- Front plate of a ring-shaped lamp housing that stands behind a sewer camera's head; it keeps the lamps' window in place.
- Housing: 160 outside, 92 inside. It offers two flat metal rims, at radius 46 to 51 and 74.2 to 80.
- Between them lies a clear plastic pane, radius 51.2 to 74, pushed outward by two O-rings beneath it. Its seat is 0.1 deeper than the pane is thick, so it can sink that far below the rims. The pane must not be clamped hard, and can't have holes.
- Six lamps with 15 mm lenses shine through, 60 degrees apart at radius 62.5, the first one at the top.
- Gas inside can push the pane outward with up to 450 N; outside there are 10 m of water and scrapes along the pipe.
- The plate should add no more than 5 mm to the housing.
- 60 a year.

The plate has to sit on the metal rims and only stop the pane, so its back is one flat face. Screws on both rims then clamp metal to metal, and the O-rings alone press the pane.

It is turned from 6061-T6, 160 by 92 and 3.5 thick, then drilled. Both edges slope down to 1 mm, so the plate itself leaves little to catch on a pipe joint; the screw heads leave more.

Twelve M2.5 screws stand on the outer rim and six on the inner one. Each rim takes about half of the gas force: 225 / 12 = 19 N for an outer screw and 225 / 6 = 38 N for an inner one. The O-rings push too. At up to 2 N per mm of cord, the outer one, 457 mm round, adds 76 N to each outer screw, and the inner one, 328 mm round, 109 N to each inner screw. A stainless M2.5 screw (A2-70) yields at about 1500 N, so strength doesn't set their number; that many are there to hold a thin ring flat. The heads sit in counterbores 1.6 deep, which leaves 1.9 mm under them, and less toward the sloping edges. On the inner rim the slope takes away about a quarter of each head's seat; the 6.9 mm² left carry a preload of 800 N at 116 MPa, well under the alloy's yield of 276 MPa.

The heads are 2.5 high, so they stand 0.9 proud of the front. That makes 4.4 above the housing, within the 5 allowed. But toward the rim the twelve outer heads are bare over their full height, and a pipe joint can catch them; a screw with a battered socket has to be replaced while a key still turns it.

Each lamp has a 15 mm opening, flared to 19 at the front, so the plate's edge cuts off less of the beam.

The part in CadQuery (millimetres):

```python
"""Ring face."""

from math import cos, radians, sin
import cadquery as cq

CLEAR = {1.6: 1.8, 2: 2.4, 2.5: 2.9, 3: 3.4, 4: 4.5, 5: 5.5, 6: 6.6}
RING_R = 80
RING_BORE_R = 46
FACE_T = 3.5
LAMPS, LAMP_R, LENS_D = 6, 62.5, 15
RING_SCREWS = [(r * sin(radians(a)), r * cos(radians(a))) for r, first, step in ((76.3, 0, 30), (48.7, 30, 60)) for a in range(first, 360, step)]
RING_SCREW_SEAT = 1.6

face = (
    cq.Workplane("XZ")
    .polyline([
        (RING_BORE_R, 0),
        (RING_R, 0),
        (RING_R, 1),
        (RING_R - 4.5, FACE_T),
        (RING_BORE_R + 4, FACE_T),
        (RING_BORE_R, 1),
    ])
    .close()
    .revolve(360, (0, 0, 0), (0, 1, 0))
    .faces(">Z")
    .workplane(origin=(0, 0, FACE_T))
    .polarArray(LAMP_R, 90, 360, LAMPS)
    .cskHole(LENS_D, 19, 90)
    .pushPoints(RING_SCREWS)
    .cboreHole(CLEAR[2.5], 5.5, RING_SCREW_SEAT)
)

result = face
```
